- Needed: about 45 kg mm of unbalance on each of a shaker's three cranks, opposite the crank pin.
- Datum: the crank's axis and the top of its 40 mm web; +y points away from the pin.
- The web has two M5 threads at (±9,10).
- On one crank a pulley surrounds the web, flush with it, with M5 threads at (±50,20). It drives the crank through this part with 0.5 N m.
- The pin's 19 mm shank rises from the web at y = -10.
- A bearing cup hangs over the web from 16 mm up; screw heads, 2.75 mm high, must pass under it.
- The crank axes are 207.8 mm apart and each carries an equal weight.
- Up to 500 rpm, in room air that may be damp.
- Yearly need: 4,500.

The unbalance has to fit a flat space, so I use a dense material and put it far out on one side. A half disc of 90 mm radius, 12 mm thick, gives 2/3 x 90³ x 12 x 7.85e-6 = 46 kg mm before the holes. Aluminium would give a third of that.

Two swept circles of 90 mm leave 28 mm between neighbouring cranks. The thickness and a screw head add up to 14.75 mm, under a cup that starts at 16 mm. The straight edge lies at y = 1, which leaves 1.5 mm to the pin's shank.

At 500 rpm the weight pulls with 0.046 x 52.4² = 126 N, held by the two screws in the web. The outer pair of holes takes the pulley's screws. Every weight has them, so one part serves all three cranks.

The shape is flat, so it is laser cut from plate, and the 5.5 mm holes are drilled. Zinc plating keeps the mild steel from rusting.

The part in CadQuery (millimetres):

```python
"""Counterweight."""

import math

import cadquery as cq

CLEAR = {3: 3.4, 4: 4.5, 5: 5.5, 6: 6.6}
WEIGHT_R, WEIGHT_T = 90, 12  # three weights balance 13.5 kg at the throw, the table and half its load; the control board slows or stops a shaker that sways
WEIGHT_SCREWS, PULLEY_SCREWS = [(-9, 10), (9, 10)], [(-50, 20), (50, 20)]

half_width = math.sqrt(WEIGHT_R**2 - 1)  # half the chord at y = 1

weight = (
    cq.Workplane("XY")
    .moveTo(-half_width, 1)
    .threePointArc((0, WEIGHT_R), (half_width, 1))
    .close()
    .extrude(WEIGHT_T)
    .edges("|Z")
    .fillet(3)
    .faces(">Z")
    .workplane(origin=(0, 0, 0))
    .pushPoints(WEIGHT_SCREWS + PULLEY_SCREWS)
    .hole(CLEAR[5])
)

result = weight
```
